A thermal cut-out sits on a hot wall inside a closed terminal box. After a trip, someone must press its button from outside without opening the box. Distances count from that wall.
- Button: 3 mm across, tip at 19, short stroke.
- Cut-out body: 16 mm across, up to 12, with bare 230 V tabs beside it.
- Box: outer face at 38.5, wall 2 mm thick, a 7 mm hole in line with the button.
- The part must not fall out, whichever way the valve is mounted, and must be held in line without a guide of its own.
- It goes in before the box is put on.
- Up to 120 °C at the wall in use, and briefly 140 °C in a fault, where the cut-out trips.

With live tabs next to it and a finger on its end, the part has to insulate and stand the heat. I turn it from phenolic laminate rod in one chucking. The laminate bears about 120 °C lastingly, and the short rise to 140 °C before a trip as well.

It is 25.5 mm long. The finger end is 6.4 mm across, loose in the 7 mm hole, and stands 1 mm out of the box so that it can be felt and pressed. Behind it the barrel is 9.4 mm, too thick for the hole, which keeps the part captive. The shoulder lies 0.7 mm inside the box wall, so the box never presses the button by itself.

The inner end has a hole 3.2 mm across and 5 mm deep that slips over the button. Hole and box wall together keep it in line. The barrel ends 2 mm above the cut-out's body, which leaves room for the stroke.

The part in build123d (millimetres):

```python
"""Reset plunger."""

from build123d import *

FRONT_Y = -160
BOX_AT = (-115, -175.5, 40)
BOX_D = 23
BOX_T = 2
RESET_D = 7
FRAME_H = FRONT_Y - BOX_AT[1]
RESET_Z = 19
RESET_GRIP = 5


def turned(*points):
    """A solid turned about Z from corners (radius, height)."""
    with BuildPart() as part:
        with BuildSketch(Plane.XZ):
            Polygon(*points, align=None)
        revolve(axis=Axis.Z)
    return part.part


def plunger_profile():
    """From the finger's end inward; the collar keeps it in the box."""
    r, face = RESET_D / 2 - 0.3, FRAME_H + BOX_D
    return [(r, face + 1), (r, face - BOX_T - 0.7), (r + 1.5, face - BOX_T - 0.7), (r + 1.5, RESET_Z - RESET_GRIP)]


result = turned((0, FRAME_H + BOX_D + 1), *plunger_profile(), (1.6, RESET_Z - RESET_GRIP), (1.6, RESET_Z), (0, RESET_Z + 0.6))
```
